Each end of a diaphragm pump has a liquid chamber. Datum: centre of its rim face; y up, z outward; mm.

- Rim: mates with a 265 mm flange, ten tapped M10 on a 241 circle, first on the horizontal. Clamps a diaphragm: 10 mm bead at radius 107, 3 mm web, free inside 92.
- Moving inside: a 116 mm plate reaches z = 34, its 25 mm bolt head z = 46; the diaphragm's fold follows.
- Bottom joint: y = −156.5, centred at z = 38, M10 at x ±41. A rubber seat, 64.6 across and 12 thick, and a 46 mm ball above it that lifts 10.
- Top joint: y = 148, z = 38, M10 at x ±49. Carries a seat with a 32 mm bore.
- 8 bar, 28.8 kN on the rim; 6 L/s; 4.8 mm solids; oils and slurries at 60 °C.
- The same part serves both ends: 10,000 a year.

A domed chamber with a duct through it cannot be drawn from a plain die, so it is gravity die cast in A356 with sand cores. Rim, flanges and seat pocket are machined.

The dome follows the moving plate and fold, with a wall of about 5 mm stiffened by fourteen radial ribs. The rim's groove is 4.25 mm deep for its half of the bead, and its inner lip has a 4 mm radius for the diaphragm to roll on.

Eight rim screws are short. The bottom two lie behind the inlet duct, so their bosses rise to 71 mm and they are reached from the front.

The seat's pocket is 10.5 mm deep, so a 12 mm seat is squeezed 12.5% and seals the joint. Above it, four ribs guide the ball and stop its lift, in a cage 57 mm across that leaves 5.5 mm round a centred ball. The duct narrows to 34 mm at the top, to back the upper seat's lip. There is also a blind 1/8 NPT boss low on the front.

The part in CadQuery (millimetres):

```python
"""Fluid cover."""

import cadquery as cq
import math

DRAFT, CORE_DRAFT = 1.5, 1
LEAN = math.tan(math.radians(DRAFT))
GRAVITY_STOCK = 1.5
M10 = (10, 1.5, 8.5)
M10_CLEAR = 11
DRAIN_THREAD = (10.24, 0.941, 8.8)
TAPER = 1 / 16
PIPE_CHAMFER = 1.9
FLANGE_TAP = 23
DRAIN_TAP = 7
LOWER_JOINT_Z = 70.5
SHAFT_Z = 227
UPPER_JOINT_Z = 375
RIM_X = 105.5
LEG_X = 143.5
RIM_R, RIM_T, BOLT_R, BOLTS, BOSS_D = 132.5, 12.5, 120.5, 10, 23
FLUID_BOSS_H, LONG_BOSS_H, FLUID_RIB, CROWN_R, CROWN_H, CROWN_CAP = 16, 71, 6.5, 44.5, 68.5, 6
DUCT_Z, DUCT_R, DRAIN_Y, DRAIN_D, DRAIN_MOUTH = LEG_X - RIM_X, 25, -69, 22, 14
COVER_TOP, COVER_BOTTOM, LUG_X, LUG_H = UPPER_JOINT_Z - SHAFT_Z, LOWER_JOINT_Z - SHAFT_Z, 35.5, 21
LEG_R = 36.5
FLANGE_R = 37.5
FLANGE_T = 8.5
UPPER_BOLT, UPPER_LUG, LOWER_BOLT, LOWER_LUG = 49, 11.5, 41, 12.5
WATERWAY_R = 20
THROAT_R = 17
BALL_D, BALL_LIFT, CAGE_R, CAGE_RIB = 46, 10, 28.5, 5
SEAT_D, SEAT_BORE, SEAT_T, SEAT_DEPTH, SEAT_BEVEL, SEAT_ANGLE = 65, 32, 12, 10.5, 8, 45
SEAT_Z = (SEAT_DEPTH - SEAT_T) / 2
BALL_Z = SEAT_Z + SEAT_T - SEAT_BEVEL + (BALL_D / 2 / math.cos(math.radians(SEAT_ANGLE)) - SEAT_BORE / 2) / math.tan(math.radians(SEAT_ANGLE))
RUBBER_FITTED = 2.4
BEAD_R = 107
GROOVE_W = 12
GROOVE_DEPTH = 4.25
CHAMBER_R = 96
CLAMP_EDGE = 4
LIP_R = CHAMBER_R - CLAMP_EDGE


def level(z):
    return cq.Plane.XY((0, 0, z))


def outline(corners, plane=cq.Plane.XZ()):
    """A closed wire through corners (u, v), or (u, v, radius) where they are rounded."""
    points = [cq.Vector(*corner[:2]) for corner in corners]
    face = cq.Face.makeFromWires(cq.Wire.makePolygon(points, close=True))
    for u, v, *radius in corners:
        if radius:
            at = cq.Vector(u, v)
            vertex = min(face.Vertices(), key=lambda vertex: (vertex.Center() - at).Length)
            face = face.fillet2D(radius[0], [vertex])
    return cq.Workplane(plane).newObject([face.outerWire().moved(cq.Location(plane))]).toPending()


def turned(corners, plane=cq.Plane.XZ()):
    """A solid of revolution about the plane's y."""
    return outline(corners, plane).revolve(360, (0, 0, 0), (0, 1, 0))


def both_sides(corners):
    return corners + [(-u, *rest) for u, *rest in corners[::-1]]


def circle_of(radius, count):
    angles = [2 * math.pi * k / count for k in range(count)]
    return [(radius * math.cos(a), radius * math.sin(a)) for a in angles]


def rounds(plane, points, d, length, angle=0):
    """Round bosses or holes, from a plane."""
    return cq.Workplane(plane).pushPoints(points).circle(d / 2).extrude(length, taper=angle)


def tapped(plane, points, thread, depth):
    d, pitch, core = thread
    return rounds(plane, points, d, depth).union(rounds(plane, points, core, depth + 2 * pitch))


def taper_tapped(at, thread, depth):
    d, pitch, core = thread
    edge, run_out = d / 2 + PIPE_CHAMFER, -depth - 2 * pitch
    return turned(
        [(0, 0), (edge, 0), ((d - PIPE_CHAMFER * TAPER) / 2, -PIPE_CHAMFER), ((d - depth * TAPER) / 2, -depth), (core / 2, -depth), (core / 2, run_out), (0, run_out)],
        cq.Plane.XZ(at),
    )


def block(plane, u0, u1, v0, v1, length):
    """A box with draft, from a plane."""
    return cq.Workplane(plane).moveTo((u0 + u1) / 2, (v0 + v1) / 2).rect(u1 - u0, v1 - v0).extrude(length, taper=DRAFT)


def rib(corners, width, root, top, angle=DRAFT):
    """A radial rib along x, as wide as given at its top and wider at its root."""
    foot = width / 2 + abs(top - root) * math.tan(math.radians(angle))
    section = outline(both_sides([(foot, root), (width / 2, top)]), cq.Plane.YZ())
    return outline(corners).extrude(width, both=True).intersect(section.extrude(RIM_R))


def diamond(bolt, lug, plane):
    """A two-bolt flange with its bolts along the plane's y."""
    slant = math.asin((FLANGE_R - lug) / bolt)
    wide, long = FLANGE_R / math.cos(slant), FLANGE_R / math.sin(slant)
    return outline([(wide, 0, FLANGE_R), (0, long, lug), (-wide, 0, FLANGE_R), (0, -long, lug)], plane)


COVER_BOLTS = circle_of(BOLT_R, BOLTS)
SHORT_BOLTS, LONG_BOLTS = COVER_BOLTS[:7] + COVER_BOLTS[9:], COVER_BOLTS[7:9]
TOP_FLANGE = cq.Plane((0, COVER_TOP, DUCT_Z), (0, 0, 1), (0, 1, 0))
BOTTOM_FLANGE = cq.Plane((0, COVER_BOTTOM, DUCT_Z), (0, 0, 1), (0, 1, 0))


def waterway(length):
    """The room over a seat, from the joint's face: four ribs guide the ball and end its lift."""
    stop, guide = BALL_Z + BALL_LIFT + BALL_D / math.sqrt(2), BALL_D / 2 + 1
    mouth, shelf = SEAT_D / 2 - GRAVITY_STOCK, SEAT_DEPTH - GRAVITY_STOCK
    room = turned([(0, -5), (mouth, -5), (mouth, shelf), (CAGE_R, shelf), (CAGE_R, 44, 20), (WATERWAY_R, 57, 10), (WATERWAY_R, length), (0, length)])
    fin = outline([(CAGE_R + 2, SEAT_T), (guide, SEAT_T + 6, 3), (guide, stop - guide, 10), (13, stop - 13, 2.5), (WATERWAY_R + 2, stop - 1), (CAGE_R + 2, stop - 1)])
    fin = fin.extrude(CAGE_RIB / 2, both=True)
    for angle in range(0, 360, 90):
        room = room.cut(fin.rotate((0, 0, 0), (0, 0, 1), angle))
    return room


def throat(face):
    """The duct narrows under a seat, and backs its lip."""
    return turned([(THROAT_R, face + 6), (THROAT_R, face - 3, 5), (WATERWAY_R + 1, face - 12), (WATERWAY_R + 1, face + 6)])


def duct_side(grow):
    return [(LEG_R + grow, COVER_BOTTOM + 5), (LEG_R + grow, -95, 40), (DUCT_R + grow, -78, 5), (DUCT_R + grow, COVER_TOP - 3)]


def rim_edge():
    return turned([(0, -GRAVITY_STOCK), (RIM_R - 0.3, -GRAVITY_STOCK), (RIM_R - 0.3 + 80 * LEAN, 80), (0, 80)])


def fluid_cover_body():
    """The outside of the casting; z = 0 is the rim's face, y is up."""
    low, web, ring = -GRAVITY_STOCK, 8.5, FLUID_BOSS_H
    base, middle = level(low), level(DUCT_Z)
    cap = CROWN_H - CROWN_CAP  # the crown steps in at its cap, not out, so that the die draws
    dome = [(0, low), (RIM_R + 1, low), (RIM_R + 1, RIM_T), (125.3, RIM_T, 1), (125, web, 1.5), (115.3, web, 1.5), (115, ring, 1), (110, ring, 1), (109.7, web, 1.5), (98, web, 3),
            (97.7, 15, 8), (76, 40, 85), (CROWN_R + 1.2, 55.5, 2), (CROWN_R + 1, cap), (CROWN_R + 0.2, cap), (CROWN_R, CROWN_H, 1.5), (CROWN_R - 3, CROWN_H), (CROWN_R - 3.5, CROWN_H - 1), (0, CROWN_H - 1)]
    long_rib = rib([(40, 5), (112, 5), (112, ring), (103, ring, 4), (79, 45, 100), (42, 63.5), (40, 63.5)], FLUID_RIB, 5, 63.5, CORE_DRAFT)
    short_rib = rib([(72, 5), (128, 5), (128, RIM_T), (120, RIM_T), (115, ring), (102, ring, 4), (89, 31, 60), (73, 42.5)], FLUID_RIB, 5, 42.5)

    # duct
    sections = [outline(both_sides(duct_side(DUCT_Z * LEAN)), base).val(), outline(both_sides(duct_side(0)), middle).val()]
    half = outline(duct_side(0) + [(0, COVER_TOP - 3), (0, COVER_BOTTOM + 5)], middle)
    duct = cq.Workplane(obj=cq.Solid.makeLoft(sections)).union(half.revolve(180, (0, 0, 0), (0, -1, 0)))
    for flange, bolt, lug, length in ((TOP_FLANGE, UPPER_BOLT, UPPER_LUG, -19), (BOTTOM_FLANGE, LOWER_BOLT, LOWER_LUG, 32)):
        around = cq.Workplane(flange).rect(120, 120).extrude(length)
        duct = duct.cut(around.cut(diamond(bolt, lug, flange).extrude(length)))

    # lugs, filled out on the rim's side, so that the die draws
    lugs = (
        diamond(UPPER_BOLT, UPPER_LUG, TOP_FLANGE)
        .extrude(25, both=True)
        .cut(cq.Workplane(middle).box(400, 400, 100, centered=(True, True, False)))
        .union(rounds(TOP_FLANGE, [(0, UPPER_BOLT)], 2 * UPPER_LUG, -25))
        .intersect(block(base, LUG_X, 70, COVER_TOP - LUG_H, COVER_TOP, 80))
    )
    lugs = lugs.union(lugs.mirror("YZ"))

    top = (
        diamond(UPPER_BOLT, UPPER_LUG, TOP_FLANGE)
        .extrude(12, both=True)
        .intersect(block(base, -70, 70, COVER_TOP - FLANGE_T - 1, COVER_TOP + 9, 80))
    )

    front = DUCT_Z + LOWER_LUG - 0.5  # from here on only the flange is left
    bottom = (
        block(level(5), -LOWER_BOLT - LOWER_LUG - 1.5, LOWER_BOLT + LOWER_LUG + 1.5, -140, -100, DUCT_Z - 5)
        .intersect(rim_edge())
        .union(diamond(LOWER_BOLT, LOWER_LUG, BOTTOM_FLANGE).extrude(50, both=True))
        .intersect(block(base, -70, 70, COVER_BOTTOM - 9, -109, 80))
        .cut(outline([(COVER_BOTTOM + 14, front), (-100, front), (-100, 80), (COVER_BOTTOM + 13, 80)], cq.Plane.YZ()).extrude(70, both=True))
    )

    cover = turned(dome).intersect(rim_edge())
    for side in (0, 180):
        for a in (-36, 0, 36):
            cover = cover.union(long_rib.rotate((0, 0, 0), (0, 0, 1), side + a))
        for a in (-54, -18, 18, 54):
            cover = cover.union(short_rib.rotate((0, 0, 0), (0, 0, 1), side + a))
    cover = (
        cover.union(rounds(level(5), SHORT_BOLTS, BOSS_D, ring - 5, DRAFT))
        .union(block(level(5), -35, 35, 108, 121, ring - 5.5))  # ties the top bosses to the duct
        .union(rounds(level(5), LONG_BOLTS, BOSS_D + 1, LONG_BOSS_H - 5, CORE_DRAFT))
    )
    pads = cq.Workplane(level(5)).rarray(62, 180, 2, 2).slot2D(22, 9.5).extrude(14, taper=3)  # ejector pads
    for feature in (pads, duct, top, lugs, bottom):
        cover = cover.union(feature)
    cover = cover.union(rounds(middle, [(0, DRAIN_Y)], DRAIN_D + 3, LONG_BOSS_H - DUCT_Z, 3))

    # an arrow shows the way of the flow
    arrow = level(DUCT_Z + DUCT_R - 2)
    shaft = cq.Workplane(arrow).moveTo(0, 80).rect(6, 14).extrude(4.5, taper=3)
    head = cq.Workplane(arrow).polyline([(7, 84), (0.5, 94), (-0.5, 94), (-7, 84)]).close().extrude(4.5, taper=3)
    return cover.union(shaft.union(head))


def at_duct_mouth(edge):
    """Whether an edge is where the duct's bore runs into the chamber."""
    p = edge.positionAt(0.5)
    on_bore = abs(math.hypot(p.x, p.z - DUCT_Z) - WATERWAY_R) < 0.05
    return on_bore and abs(p.y) < LIP_R and edge.geomType() != "LINE"


def fluid_cover_room():
    """The chamber, with a duct to each flange; their mouths are rounded for the diaphragm."""
    place = cq.Location(BOTTOM_FLANGE)
    room = turned([(0, -GRAVITY_STOCK), (LIP_R, -GRAVITY_STOCK), (LIP_R, 14, 8), (73, 36, 80), (CROWN_R - 5.5, 53, 3), (CROWN_R - 6, CROWN_H - 6.5, 3), (0, CROWN_H - 6.5)])
    room = room.union(waterway(COVER_TOP - COVER_BOTTOM + 5).val().moved(place))
    room = room.edges().filter(at_duct_mouth).fillet(2)
    room = room.cut(throat(COVER_TOP - COVER_BOTTOM).val().moved(place))
    # floor under the drain boss, which is tapped but not drilled through
    down = cq.Plane((0, DRAIN_Y, DUCT_Z + WATERWAY_R + 1), (1, 0, 0), (0, 0, -1))
    return room.cut(rounds(down, [(0, 0)], DRAIN_MOUTH, 4, 30))


inner, outer = BEAD_R - GROOVE_W / 2, BEAD_R + GROOVE_W / 2
land, crest = RUBBER_FITTED / 2, RUBBER_FITTED / 2 + CLAMP_EDGE + 0.5
groove = [(0, -1), (outer, -1), (outer, GROOVE_DEPTH, 2), (inner, GROOVE_DEPTH, 2), (inner, land), (LIP_R, land, CLAMP_EDGE), (LIP_R, crest), (0, crest)]
machined = cq.Workplane("XY", origin=(0, (COVER_TOP + COVER_BOTTOM) / 2, 0)).box(300, COVER_TOP - COVER_BOTTOM, 100, centered=(True, True, False))
cover = (
    fluid_cover_body()
    .cut(fluid_cover_room())
    .intersect(machined)
    .cut(turned(groove))
    .cut(rounds(level(0), SHORT_BOLTS, M10_CLEAR, FLUID_BOSS_H))
    .cut(rounds(level(0), LONG_BOLTS, M10_CLEAR, LONG_BOSS_H))
    .cut(rounds(TOP_FLANGE, [(0, -UPPER_BOLT), (0, UPPER_BOLT)], M10[0], -22))
    .cut(rounds(BOTTOM_FLANGE, [(0, 0)], SEAT_D, SEAT_DEPTH))
    .cut(tapped(BOTTOM_FLANGE, [(0, -LOWER_BOLT), (0, LOWER_BOLT)], M10, FLANGE_TAP))
    .cut(taper_tapped((0, DRAIN_Y, LONG_BOSS_H), DRAIN_THREAD, DRAIN_TAP))
)

result = cover
```
